The column of a robot pedestal has two long outer walls. This is one of them.

1. It stands between a floor plate and a top plate, both 482.6 mm square and 254 mm apart, and is joined to them for good. The floor plate is cut from 19.05 mm stock.
2. Datum: the wall's middle. Two cross walls meet its inner face from 152.4 to 171.5 mm either side of it.
3. The two outer walls stand 286 mm apart, centre to centre, and share a tipping moment of 2 kN m.
4. Its upright ends stay exposed where people pass.
5. 1,000 a year, two to a pedestal.

Two kilonewton metres over 286 mm is 7 kN in each wall. On a section of 431.8 × 19.05 mm that is less than 1 MPa, so strength doesn't set the thickness. I take the floor plate's 19.05 mm S235: both nest on one sheet, and the wall is stiff under a swinging arm.

The piece is a plain rectangle of 431.8 × 254 mm with no holes, cut from plate and welded. Its length carries it 44 mm past the cross walls, which supports more of the top plate and leaves room for a fillet outside each cross wall. It still ends 25 mm inside the floor plate's edge.

The long edges stay square for the welds. Only the upright ends, which remain open, get 1 mm chamfers.

The part in CadQuery (millimetres):

```python
"""Side plate. Its ends stand free; its long edges are welded."""

import cadquery as cq

COLUMN_HEIGHT = 254
COLUMN_LENGTH = 431.8
COLUMN_WALL = 19.05
PLATE_BREAK = 1

plate = (
    cq.Workplane("XY")
    .box(COLUMN_LENGTH, COLUMN_HEIGHT, COLUMN_WALL, centered=(True, True, False))
    .edges("|Y")
    .chamfer(PLATE_BREAK)
)

result = plate
```
